This is the rear cover of a strapping head: it keeps cement dust off motors and cams, and one person lifts it off for service.

Measure from the rear wall's outer face, forward, and up from the hood's lower edge.

- The head is 500 mm wide inside its side walls. Separate flat sheets close the hood's two sides.
- A front hood meets it 707 forward; its top face is 229.8 high and the two should lie flush.
- Gear below stands up to 165 high from 180 forward; behind that the highest thing is an earth lead, 133 high, which reaches back to 55 forward.
- A fixed beam hangs 254 above the lower edge, and the head travels under it.
- Two M5 thumb screws hold the rear face, 70 each side of the middle and 18 up. They come from outside, and their nuts must stay on the hood.
- 40 a year.

One strip of sheet, folded twice, makes roof, slope and rear face without a seam for dust. Mild steel of 1.52 is stiff enough for a cover this size and welds to the side sheets. The strip weighs 0.85 x 0.5 x 11.9 = 5 kg, and the whole hood about 9, which one person can lift.

The roof's outer face lies at 229.8, level with the front hood and 24 under the beam. It stops 1 short of the front hood, so the two never bind. Left bare, that gap would be an open slit 1 wide and 500 long, through which dust falls on the gear. So a rubber strip 500 long, 30 wide and 2 thick is glued on top along the roof's front edge, after painting: 14 of its width holds on the roof, 1 spans the gap and 15 lies loose on the front hood. It lifts off with this hood, the front hood still draws out forward from under it, and it passes 22 under the beam.

Behind the tall gear the roof slopes down to a rear face 92 high. Against a square corner that saves 84 of sheet, about 0.5 kg. Both folds have an inside radius of 2.

Two 6.4 holes in the rear face take clinch nuts for the M5 thumb screws, since 1.52 sheet is too thin for a lasting thread. Laser cutting makes outline and holes in one go.

The model, in build123d:

```python
"""Hood. x points to the rear, and the rear wall's outer face lies at x = 506.52; y is from the middle, z up from the hood's lower edge."""

from build123d import *

T15 = 1.52
FAR = (0, 1, 0)
REAR = (1, 0, 0)
HEAD_X, HEAD_Y = (-465, 505), 250
HOOD_Z, HOOD_TOP, HOOD_BROW, HOOD_SLOPE, SHEET_R = 2194, 2423, 2282, (355, 2286), 2
HOOD_SEAM = -200  # the front part draws out forward under the beam, the rear part lifts off; a rubber strip glued on the rear part covers the gap
CLIPS_Y = (-70, 70)
CLIP_Z = 2198
CLIP_HOLES = (-14, 14)
CLINCH_HOLE = 6.4
ON_FLOOR = (Align.CENTER, Align.CENTER, Align.MIN)


def aim(point, way):
    """A place at point, with its z axis along way."""
    return Location(Plane(point, x_dir=(0, 1, 0) if abs(way[0]) > 0.9 else (1, 0, 0), z_dir=way))


def folded(points, t, radius, plane=Plane.XY):
    """The section of sheet, t thick, whose middle runs through points and folds with that inside radius."""
    with BuildSketch(plane) as sketch:
        with BuildLine():
            FilletPolyline(*points, radius=radius + t / 2)
        trace(line_width=t)
    return sketch.sketch


def bore(spots, way, d, depth):
    """Holes from spots along way."""
    with Locations(*[aim(p, way) for p in spots]):
        Cylinder(d / 2, depth, align=ON_FLOOR, mode=Mode.SUBTRACT)


def hood_lines(out):
    """The hood from brow to seam and from seam to tail, out beyond the middle of its sheet; heights from its lower edge."""
    front, rear, top = HEAD_X[0] + T15 / 2 - out, HEAD_X[1] + T15 / 2 + out, HOOD_TOP - HOOD_Z + out
    return [(front, HOOD_BROW - HOOD_Z), (front, top), (HOOD_SEAM - 0.5, top)], [(HOOD_SEAM + 0.5, top), (HOOD_SLOPE[0] + out / 2, top), (rear, HOOD_SLOPE[1] - HOOD_Z + out / 2), (rear, 0)]


with BuildPart() as part:
    extrude(folded(hood_lines(0)[1], T15, SHEET_R, Plane.XZ), HEAD_Y, dir=FAR, both=True)
    bore([(HEAD_X[1], y, CLIP_Z + CLIP_HOLES[1] - HOOD_Z) for y in CLIPS_Y], REAR, CLINCH_HOLE, T15)

result = part.part
```
